The free end of a ball screw reaches into a hollow rod and must not whip against it. Design the support that rides on that end.

- Screw end: a 7.9 mm journal. From the screw's shoulder (datum, 15.2 mm across) to a retaining clip, 12 mm across, there are 12.2 mm.
- Rod: stainless tube with a 16 mm bore as drawn, not machined inside.
- Motion: the screw turns at up to 4,200 rpm while the rod slides 100 mm over the support at up to 0.35 m/s.
- Load: only what keeps the tip centred; no thrust.
- Air: the rod is closed at its far end, so air has to pass the support on every stroke.

It runs with traces of grease. One per cylinder, 1,000 a year.

Plastic between two steels can touch the tube without scoring it, so I use acetal, turned from rod.

The outside is 15.7 mm. That leaves 0.15 mm a side, enough for a bore that is only drawn, yet less than the 0.4 mm at which the screw itself would touch. The 8 mm bore has 0.1 mm of play on the journal, so the support can stand still while the screw turns. Its 12 mm length leaves 0.2 mm between shoulder and clip. Chamfers at both rims keep it from catching as the tube slides.

Three drilled holes of 1.5 mm help the air through. The screw's shoulder covers them on one face but for the end play, so the gap round the rim, about 7 mm², has to carry most of the flow.

The part in CadQuery (millimetres):

```python
"""Tip support."""

import cadquery as cq

LEAD_IN = 0.5
EDGE = 0.3
TUBE_BORE = 16  # the rod's, as drawn
TIP_JOURNAL_D = 8
SUPPORT_D = TUBE_BORE - 0.3
SUPPORT_L = 12
SUPPORT_HOLES, SUPPORT_HOLE_D, SUPPORT_HOLE_R = 3, 1.5, 6  # let air in and out of the rod


bore = TIP_JOURNAL_D  # the journal is 0.1 under it
support = (
    cq.Workplane("XY")
    .circle(SUPPORT_D / 2)
    .extrude(SUPPORT_L)
    .edges("%CIRCLE")
    .chamfer(LEAD_IN)
    .faces(">Z")
    .workplane(origin=(0, 0, SUPPORT_L))
    .hole(bore)
    .edges("%CIRCLE")
    .edges(cq.selectors.RadiusNthSelector(0))
    .chamfer(EDGE)
    .faces(">Z")
    .workplane(origin=(0, 0, SUPPORT_L))
    .polarArray(SUPPORT_HOLE_R, 0, 360, SUPPORT_HOLES)
    .hole(SUPPORT_HOLE_D)
)

result = support
```
